The front of a 3.7 kg cleaning robot rolls on one swivelling caster, and this part joins its wheel to its vertical stem. From the swivel axis at floor level, the chassis gives a round well of 22 mm radius with its roof at z = 30.5, through which a 5 mm steel stem, knurled at its end, reaches down to z = 22.5; the wheel is 20 mm across and 14 wide, on a 3 mm steel axle 36 mm long. The caster carries only about 2 N on level floor, but must trail by itself, climb sills up to 15 mm high with up to 25 N of push behind it, and keep turning among hair and dust; we need 150,000 a year.

With only 2 N on the wheel, friction decides whether the caster swivels. Acetal slides well on the well's roof and beside the wheel, and moulding gives the whole fork in one piece.

The body is an upturned cup of 20 mm radius, which leaves 2 mm to the well and shields the wheel from hair. Two cheeks, 1.8 mm thick, stand 0.5 mm from the wheel's sides. The axle sits 5.5 mm behind the stem, so the wheel trails, and is pressed into 2.96 mm bores.

A central boss grips the stem in a 4.95 mm bore, from z = 30.4 down to 22.2. Its small top face is the part that runs on the roof, so the rubbing radius stays under 5 mm.

A plain cup would hit a sill with its upright side. Its leading side is therefore cut off along a ramp of 47 degrees, from z = 5.5 to almost 20 at the rim. A 15 mm edge meets the slope and lifts the front.

The model, in CadQuery:

```python
"""Caster fork."""

import math
import cadquery as cq

DRAFT = 0.6
THIN = 2
CORNER_R = 1
ROOT_R = 0.8
CASTER_R = 20
CASTER_BOTTOM = 5.5
CASTER_TOP = 28
CASTER_TRAIL = 5.5
CASTER_WHEEL_R = 10
CASTER_WHEEL_W = 14
CASTER_ROOF = 30.5
STEM_D = 5
CASTER_RAMP = (6.5, CASTER_BOTTOM), (CASTER_R + 1, 21)  # its leading side rides up a step


def hollow(sketch, z0, z1):
    """A pocket whose corner at the floor is rounded."""
    return (
        cq.Workplane("XY", origin=(0, 0, z0))
        .placeSketch(sketch)
        .extrude(z1 - z0, taper=DRAFT)
        .faces(">Z")
        .edges()
        .fillet(CORNER_R)
    )


def post(d, top, foot):
    """A round post, d across at its free end."""
    height = abs(foot - top)
    foot_r = d / 2 + height * math.tan(math.radians(DRAFT))
    return cq.Solid.makeCone(d / 2, foot_r, height, cq.Vector(0, 0, top), cq.Vector(0, 0, foot - top))


top = CASTER_TOP - THIN
floor = top - 0.3
room_r = CASTER_R - THIN

# the wheel's room, between the cheeks
y = CASTER_WHEEL_W / 2 + 0.5
x = math.sqrt(room_r**2 - y**2)
wheel_room = (
    cq.Sketch()
    .segment((-x, -y), (x, -y))
    .arc((x, -y), (room_r, 0), (x, y))
    .segment((x, y), (-x, y))
    .arc((-x, y), (-room_r, 0), (-x, -y))
    .assemble()
    .vertices()
    .fillet(1.5)
)

# the room outside a cheek
y = CASTER_WHEEL_W / 2 + 2.3
x = math.sqrt(room_r**2 - y**2)
side_room = (
    cq.Sketch()
    .segment((-x, y), (x, y))
    .arc((x, y), (0, room_r), (-x, y))
    .assemble()
    .vertices()
    .fillet(1.5)
)
side_pocket = hollow(side_room, CASTER_BOTTOM, floor)

fork = (
    cq.Workplane("XY", origin=(0, 0, CASTER_BOTTOM))
    .circle(CASTER_R)
    .extrude(CASTER_TOP - CASTER_BOTTOM, taper=1)
    .faces(">Z")
    .edges()
    .fillet(3)
    .cut(hollow(wheel_room, CASTER_BOTTOM, floor))
    .cut(side_pocket)
    .cut(side_pocket.mirror("XZ"))
)

# stem socket, blended into the roof of the wheel's room
fork = (
    fork.union(post(STEM_D + 4.6, CASTER_ROOF - 0.1, top))
    .union(post(STEM_D + 4.4, 2 * CASTER_WHEEL_R + 1, top))
    .edges(cq.selectors.BoxSelector((-6, -6, floor - 0.1), (6, 6, floor + 0.1), boundingbox=True))
    .fillet(ROOT_R)
)

# straight bore with a lead-in
lead = 0.3
bore_r = (STEM_D - 0.05) / 2
mouth = CASTER_ROOF - 0.1
bore_floor = 2 * CASTER_WHEEL_R + 2.2
bore = (
    cq.Workplane("XZ")
    .polyline([(0, mouth), (bore_r + lead, mouth), (bore_r, mouth - lead), (bore_r, bore_floor), (0, bore_floor)])
    .close()
    .revolve(360, (0, 0, 0), (0, 1, 0))
)

axle = (
    cq.Workplane("XZ")
    .center(-CASTER_TRAIL, CASTER_WHEEL_R)
    .circle(2.96 / 2)
    .extrude(CASTER_R, both=True)
)

(x0, z0), (x1, z1) = CASTER_RAMP
caster_ramp = (
    cq.Workplane("XZ")
    .polyline([(x0, z0), (x1, z1), (3 * CASTER_R, z1), (3 * CASTER_R, z0)])
    .close()
    .extrude(3 * CASTER_R, both=True)
)

result = fork.cut(bore).cut(axle).cut(caster_ramp)
```
